A thin stainless strip, 38 mm wide, covers the slot of a linear axis. The carriage lifts it inside and has to lay it back on its magnets at both ends. This part does the laying: it rides on the strip, pressed down by a spring, at up to 2 m/s in both directions, dry and in dust.

Take the strip's top as datum. The carriage's end piece is 1.7 mm above it, with a pocket open downward whose roof is at 13.7 mm. The pocket is 38.3 mm across and 9.3 mm along the travel, with fully rounded ends. The spring is 6 mm in diameter, 14.5 mm long when free, and gives about 14 N at 10.7 mm. The part must be free to rise when the strip pushes it up. 600 a year are needed.

It slides dry on steel, so it is acetal, milled from plate. The plan is 38 × 9 mm with round ends, 0.15 mm clear of the pocket all round, which lets it float without rocking much.

Height is 12 mm. That leaves 1.7 mm to the pocket's roof for rising, while 10.3 mm of it stays guided. The spring needs 10.7 mm, more than the room above the shoe, so it stands in a 6.5 mm hole, 9 mm deep, over a 3 mm floor. There it is fitted at the length that gives 14 N, and it can't wander.

The sole's edges are rounded to R3. The strip meets the shoe on a slope from the carriage's side, and a sharp edge would scrape it. The top edge has a 0.5 mm chamfer to enter the pocket.

CAD program (CadQuery, mm):

```python
"""Strip shoe. Presses the strip back onto its magnets. Origin: the middle of the sole."""

import cadquery as cq

LEAD_IN = 0.5
STRIP_W = 38
SHOE_L = 9
SHOE_H = 12
SHOE_R = 3
SPRING_BORE = 6.5
SPRING_SEAT = 3

shoe = (
    cq.Workplane("XY")
    .slot2D(STRIP_W, SHOE_L, 90)
    .extrude(SHOE_H)
    .faces("<Z")
    .edges()
    .fillet(SHOE_R)
    .faces(">Z")
    .edges()
    .chamfer(LEAD_IN)
    .faces(">Z")
    .workplane()
    .hole(SPRING_BORE, SHOE_H - SPRING_SEAT)
)

result = shoe
```
